Chips pile up along the sides of a covered robot track. Four pieces, one near each corner of the travelling deck, must hang down and push them off as the carriage moves. One of them also serves as the edge from which the carriage's zero is measured.

Datum: the deck's underside, midway between two M6 screws that come down through the deck, 100 mm apart along the track. They reach 12 mm below it. The deck's side edge is 10 mm outside the screw line. Inward of that line, the bed's side is 12 mm away, and on one side of the track a rack's tooth tips are 10 mm away, between 27 and 51 mm down. Reach below the rack. A fixed measuring block passes 118 mm down. Along the track there are 80 mm free each way. Loads are a handful of chips. 480 a year.

This is a plain block, sawn from 15 mm plate, with two M6 threads in its top. Stock flat bar is 80 mm wide, 1 short of the block's height. So the height must come down to 80, with SKIRT_Z at 291: the block still reaches 29 below the rack, and is then a length of bar with two sawn ends. Nothing in the job pays for more shape, and sawn ends are square enough to measure from.

Thickness follows from the rack. At 15 mm, centred on the screws, the inner face stays 2.5 mm off the tooth tips and 4.5 mm off the bed's side, close enough to sweep chips without touching. It leaves 4.5 mm of metal each side of the thread, and the outer face stays 2.5 mm inside the deck's edge.

It hangs 81 mm down, 30 below the rack and 37 above the measuring block. At 140 mm long it leaves 10 mm of the free length at each end.

6061 aluminium makes it 0.46 kg where steel would be 1.3, on a mass that is braked at every stop. The threads are 14 mm deep, more than twice their diameter, as suits aluminium.

The model, in CadQuery:

```python
"""Skirt."""

import math
import cadquery as cq

DECK_Z = 371
SKIRT_T = 15
SKIRT_Z = 290
SKIRT_LENGTH = 140
SKIRT_SCREW_Y = 50
PITCH = {3: 0.5, 4: 0.7, 5: 0.8, 6: 1, 8: 1.25, 10: 1.5, 12: 1.75, 16: 2, 25: 1.5, 32: 1.5}
POINT = math.tan(math.radians(20))  # a 140 degree drill's point, for each mm of radius
BOTH = (-1, 1)


def tapped(body, places, d, depth):
    """Threads stand at their major diameter; under a blind one the tap drill runs on for two pitches."""
    pitch = PITCH[d]
    core, floor = round(d - pitch + 0.01, 1) / 2, -depth - 2 * pitch
    tool = (
        cq.Workplane("XZ")
        .polyline([
            (0, 0),
            (d / 2, 0),
            (d / 2, -depth),
            (core, -depth),
            (core, floor),
            (0, floor - POINT * core),
        ])
        .close()
        .revolve(360, (0, 0), (0, 1))
    )
    for place in places:
        body = body.cut(tool.translate(place))
    return body


SKIRT_HOLES = [(0, side * SKIRT_SCREW_Y, 0) for side in BOTH]


def make_skirt():
    """Hangs from the deck's edge and sweeps the side of the bed clear. Origin: the middle of its top."""
    skirt = cq.Workplane("XY").rect(SKIRT_T, SKIRT_LENGTH).extrude(-(DECK_Z - SKIRT_Z))
    return tapped(skirt, SKIRT_HOLES, 6, 14)


result = make_skirt()
```
